Turning this screw by hand moves the cutting wheel of a tube cutter. All positions lie on the screw's own axis, x, with zero abreast of the head's centre.

- Nut: M5 x 0.8, 10 mm long, in a sliding carrier. It travels between x −2.5 to 7.5 and x 17.5 to 27.5, and pulls toward +x with 400 N.
- Bearing: a split housing closes round the screw, with 5.3 mm holes and a pocket 10.5 mm across from x −21.2 to −17.8. A nylon washer, 10 mm outside, 5.3 bore and 1 thick, lies at its +x wall.
- Knob: zinc, with a 4.98 mm bore from x −25.5 to −33. It passes 0.37 N m and must not slip.
- Room: a neighbouring part limits the screw to x 40.

The setting must hold under load. Greased, in damp. 50,000 a year.

The housing closes round the screw, so a collar can be one piece with it: 8.5 mm across and 2 mm thick, from x −21 to −19. With the washer it fills 3 of the pocket's 3.4 mm.

The M5 x 0.8 thread has a lead angle of about 3 degrees, so it holds its setting. At 400 N the core is pulled to about 28 MPa (14.2 mm²). The thread runs from x −7 to 33, past the nut at both ends of its travel.

The tail ends at x −33, at the bottom of the knob's bore. A knurl on it cuts into the zinc and carries the torque.

With a collar in the middle of a thin shank, cold heading wastes far less steel than turning. Bolt steel 23MnB4 suits it. Thread and knurl are rolled, then the screw is hardened and blackened. Both ends have 0.5 mm chamfers to start nut and knob.

The part in OpenSCAD (millimetres):

```openscad
// Feed screw. Along Z, which is the screw's own axis x, with the same zero.

$fn = 96;

NOTCH_X = -25;
FEED_D = 5;
FEED_CHAMFER = 0.5;
FEED_TIP_X = 33;
COLLAR_X = -20;
COLLAR_D = 8.5;
COLLAR_L = 2;
KNOB_X = NOTCH_X - 0.5;
KNOB_DEPTH = 7.5;
FEED_TAIL_X = KNOB_X - KNOB_DEPTH;

// The rolled thread and the knurl on the tail are drawn plain
module screw() {
    r = FEED_D / 2;
    rotate_extrude()
        polygon([
            [0, FEED_TAIL_X],
            [r - FEED_CHAMFER, FEED_TAIL_X],
            [r, FEED_TAIL_X + FEED_CHAMFER],
            [r, FEED_TIP_X - FEED_CHAMFER],
            [r - FEED_CHAMFER, FEED_TIP_X],
            [0, FEED_TIP_X]
        ]);
}

module collar() {
    translate([0, 0, COLLAR_X])
        cylinder(d = COLLAR_D, h = COLLAR_L, center = true);
}

union() {
    screw();
    collar();
}
```
